Please design the cover that closes the top and rear of a straw chopper between its two side plates. The datum is the rotor axis; points are mm behind and above it.

The side plates' inner faces are 634 mm either side of the middle. Their edges run through (88, 428), (315, 210), (357, 108) and (357, -92). Keep the panels inside that line, with nothing more than 20 mm outside it, and end no lower than 200 mm below the axis, above the outlet. Rotor blades sweep a radius of 338 mm over the middle 1,050 mm; leave them 8 mm.

A bracket 150 mm wide stands on the rear panel, centred 25 mm above the axis. Four M8 square-neck bolts hold it, 100 mm apart across and 110 mm in height. It brings a steadying force of 500 N. The cover must come off for service. It meets flying straw, stones and rain. We need 120 a year.

The cover has to follow the side plates, clear the blades and carry 500 N at its middle. One piece of 3.42 mm mild steel S235, laser cut, folded and painted, does all three with no seams.

Three flat panels follow the sides' edges. The rear one has its inner face 352 mm behind the axis, 14 mm outside the blades. Both free edges are folded into lips, which stiffen them.

Each panel has a 48 mm tab at each end, folded inward to lie on the side plate. The tabs stop 12 mm short of the folds so that they can be bent. Seven 10 mm holes a side take M8 bolts with room to line up.

Four 9 mm square holes stop the bracket's bolts from turning. If only a strip as wide as the bracket carries the load across the 268 mm panel, bending is 33,500 Nmm / 292 mm³ = 115 MPa. That is acceptable, but the panel will flex. Two 8 mm spare holes are in the upper panels.

CAD program (CadQuery, mm):

```python
"""Hood."""

from math import atan2, copysign, cos, degrees, dist, radians, sin
import cadquery as cq

SHEET, SHEET_R = 3.42, 4
M8_WIDE = 10
M8_SQUARE = 9
WALL = 634  # middle to a side's inner face
HOOD_PATH = [(100, 434), (86, 419), (312, 207), (354, 108), (354, -160), (329, -185)]
HOOD_TAB, HOOD_TAB_GAP = 48, 12
HOOD_HOLES = [(19, (25, 114, 175)), (24, (75,)), (30, (32, 128, 200))]  # each panel: inset of its bolts, their places along it
HOOD_SPARES, HOOD_SPARE_D = [(108, 208), (51, -479)], 8  # on the two upper panels: along the panel, along the rotor
CLEVIS_BOLTS = [(x, z) for x in (-50, 50) for z in (80, -30)]


def polar(r, angle, start=(0, 0)):
    return (start[0] + r * cos(radians(angle)), start[1] + r * sin(radians(angle)))


def heading(a, b):
    return degrees(atan2(b[1] - a[1], b[0] - a[0]))


def across(point, angle):
    """The plane of a section through point, square to the direction angle: x along the rotor, y to its right."""
    return cq.Plane((*point, 0), xDir=(0, 0, 1), normal=(*polar(1, angle), 0))


def folded(path, t, radius):
    """The section of sheet t thick, folded along the centre line path."""
    section = cq.Workplane("XY").moveTo(*polar(t / 2, heading(*path[:2]) + 90, path[0]))
    for points in (path, path[::-1]):  # up the left side, then back along the other
        headings = [heading(a, b) for a, b in zip(points, points[1:])]
        for corner, h1, h2 in zip(points[1:-1], headings, headings[1:]):
            turn, middle = h2 - h1, (h1 + h2) / 2
            inward = copysign(90, turn)
            centre = polar((radius + t / 2) / cos(radians(turn / 2)), middle + inward, corner)
            r = radius if turn > 0 else radius + t
            start, mid, end = [polar(r, h - inward, centre) for h in (h1, middle, h2)]
            section = section.lineTo(*start).threePointArc(mid, end)
        section = section.lineTo(*polar(t / 2, headings[-1] + 90, points[-1]))
        section = section.lineTo(*polar(t / 2, headings[-1] - 90, points[-1]))
    return section.close()


def flange(plane, root, t, radius, height):
    """The section of a flange that bends up from a sheet's edge at x = root, the sheet's middle at y = 0."""
    bend = radius + t
    return (
        cq.Workplane(plane)
        .center(root, -t / 2)
        .moveTo(0, 0)
        .threePointArc(polar(bend, -45, (0, bend)), (bend, bend))
        .lineTo(bend, height)
        .lineTo(radius, height)
        .lineTo(radius, bend)
        .threePointArc(polar(radius, -45, (0, bend)), (0, t))
        .close()
    )


PANELS = list(zip(HOOD_PATH[1:4], HOOD_PATH[2:5]))
HOOD_BOLTS = [polar(inset, heading(a, b) - 90, polar(s, heading(a, b), a)) for (a, b), (inset, places) in zip(PANELS, HOOD_HOLES) for s in places]
HOOD_BACK = HOOD_PATH[3][0]

flat = WALL - SHEET - SHEET_R
hood = folded(HOOD_PATH, SHEET, SHEET_R).extrude(flat, both=True)
for a, b in PANELS:
    start = polar(HOOD_TAB_GAP, heading(a, b), a)
    tab = flange(across(start, heading(a, b)), flat, SHEET, SHEET_R, HOOD_TAB).extrude(dist(a, b) - 2 * HOOD_TAB_GAP)
    hood = hood.union(tab).union(tab.mirror("XY"))

hood = hood.cut(cq.Workplane("XY").pushPoints(HOOD_BOLTS).circle(M8_WIDE / 2).extrude(2 * WALL, both=True))
for (a, b), (s, x) in zip(PANELS, HOOD_SPARES):
    hood = hood.cut(cq.Workplane(across(a, heading(a, b) + 90)).center(x, s).circle(HOOD_SPARE_D / 2).extrude(SHEET, both=True))
hood = hood.cut(
    cq.Workplane("YZ", origin=(HOOD_BACK, 0, 0))
    .pushPoints([(z, x) for x, z in CLEVIS_BOLTS])
    .rect(M8_SQUARE, M8_SQUARE)
    .extrude(SHEET, both=True)
)

result = hood
```
